Two upright plates, one on each side of a robot's wheel rocker, hold its pivot pin and the upper pin of its damper; this is one of them, and 3,000 are needed a year. Measured from the top of the 5 mm floor plate below the pivot, the pivot lies 38 mm up, and the damper pin 111 mm up and 50 mm ahead; both have 8 mm spigots, drawn up by a screw and washer. Two M5 screws come up through the floor plate 17 mm to the right of the plate's left face, 27 mm ahead of the pivot and 9 mm behind it. The floor ends 38 mm ahead and 20 mm behind, a cover lies 125 mm above it, and the damper's lower bolt, 50 mm ahead of the pivot at its height, crosses this plate's plane, up to 13 mm across and moving 4.4 mm up and down. The other plate stands the same way round, 26.4 mm to the left or right. With the robot loaded and standing, the pivot carries 185 N, and the wheel pushes up with 100 N, 42 mm outboard of the rocker's middle. The outer plate is so pushed upward with 185 / 2 + 100 × 42 / 26.4 = 250 N; for a sill, reckon with twice that, 500 N.

The pivot pushes up while the body hangs from the foot, so the screws pull and the foot bends. That sets the thickness. The pivot lies 9 mm from the rear screw and 27 mm from the front one, so the rear screw takes three quarters of the 500 N, 375 N. From the middle of the web to the screw line is 15 mm: 375 × 15 = 5,625 N mm. The half of the foot round that screw is 27 mm wide, less a 5 mm hole. There 3 mm steel would see over 170 MPa, too near its yield of 235 MPa for a load that comes back with every sill; 4 mm steel sees 5,625 / 58.7 = 96 MPa. It also has room for five turns of M5 thread, so no nuts have to be held under the rocker.

Mild steel, laser-cut with one bend, does the job without tooling. The foot runs from 36 mm ahead of the pivot to 18 mm behind it, which uses the floor between the two openings. Above it the web rises and leans forward into a rounded lobe round the damper pin. Below the lobe it is cut back to clear the damper's lower bolt. It ends 122 mm up, just under the cover. Both pin holes are 8.2 mm.

CAD program (build123d, mm):

```python
"""Right cheek."""

import math
from build123d import *

PLATE_Z, PLATE_T = 27, 5
FLOOR = PLATE_Z + PLATE_T
WHEEL_D = 140
AXLE_Z = WHEEL_D / 2
PIN_SPIGOT = 8
DAMPER_Y = 50
DAMPER_LENGTH = 73
CHEEK_T, CHEEK_ENDS, CHEEK_FOOT, CHEEK_SCREWS = 4, (-36, 18), 26, [(17, -27), (17, 9)]


def sin(a):
    return math.sin(math.radians(a))


def tan(a):
    return math.tan(math.radians(a))


def path(points, plane=Plane.XY, close=True):
    """Lines through points (u, v); a third number rounds that corner."""
    corners, nodes, edges = [Vector(p[0], p[1]) for p in points], [], []
    for k, p in enumerate(corners):
        r = points[k][2] if len(points[k]) > 2 else 0
        if r:
            u, v = (corners[k - 1] - p).normalized(), (corners[(k + 1) % len(corners)] - p).normalized()
            half = u.get_angle(v) / 2
            nodes.append((p + u * (r / tan(half)), p + (u + v).normalized() * (r / sin(half) - r), p + v * (r / tan(half))))
        else:
            nodes.append((p,))
    for k, node in enumerate(nodes):
        if len(node) == 3:
            edges.append(Edge.make_three_point_arc(*map(plane.from_local_coords, node)))
        after = nodes[(k + 1) % len(nodes)][0]
        if (close or k < len(nodes) - 1) and (after - node[-1]).length > 1e-6:
            edges.append(Edge.make_line(plane.from_local_coords(node[-1]), plane.from_local_coords(after)))
    return Wire(edges)


def beside(points, by, close=True):
    """The same corners, moved square to the left of the line."""
    moved = []
    for k, p in enumerate(points):
        ways = [(Vector(*b[:2]) - Vector(*a[:2])).normalized() for a, b, there in ((points[k - 1], p, close or k), (p, points[(k + 1) % len(points)], close or k < len(points) - 1)) if there]
        a, b = (Vector(-w.Y, w.X) for w in (ways[0], ways[-1]))
        q = Vector(*p[:2]) + (a + b) * (by / (1 + a.dot(b)))
        moved.append((q.X, q.Y, p[2] - math.copysign(1, ways[0].cross(ways[-1]).Z) * by) if len(p) > 2 else (q.X, q.Y))
    return moved


def across(points, x0, x1):
    return Solid.extrude(Face(path(points, Plane.YZ.offset(x0))), (x1 - x0, 0, 0))


def folded(line, t, plane, w0, w1):
    """A strip of thickness t along a middle line, bent at each corner on an inside radius of t."""
    line = [p if k in (0, len(line) - 1) else (*p, 1.5 * t) for k, p in enumerate(line)]
    section = path(beside(line, t / 2, False) + beside(line, -t / 2, False)[::-1], plane.offset(w0))
    return Solid.extrude(Face(section), plane.z_dir * (w1 - w0))


hand = -1

pivot, eye, (front, rear) = AXLE_Z - FLOOR, AXLE_Z + DAMPER_LENGTH - FLOOR, CHEEK_ENDS
outline = [(front, -1), (rear, -1), (rear, pivot + 14, 20), (-25, eye + 11, 20), (-DAMPER_Y - 11, eye + 11, 9), (-DAMPER_Y - 11, eye - 10, 9), (front, eye - 10, 8)]
with BuildPart() as cheek:
    add(folded([(hand * CHEEK_FOOT, CHEEK_T / 2), (hand * CHEEK_T / 2, CHEEK_T / 2), (hand * CHEEK_T / 2, eye + 15)], CHEEK_T, Plane.XZ, -80, 80))
    add(across(outline, -40, 40), mode=Mode.INTERSECT)
    with BuildSketch(Plane.YZ):
        with Locations((0, pivot), (-DAMPER_Y, eye)):
            Circle((PIN_SPIGOT + 0.2) / 2)
    extrude(amount=CHEEK_T, both=True, mode=Mode.SUBTRACT)
    with BuildSketch():
        with Locations(*[(hand * u, v) for u, v in CHEEK_SCREWS]):  # tapped M5
            Circle(2.5)
    extrude(amount=CHEEK_T, mode=Mode.SUBTRACT)

result = cheek.part
```
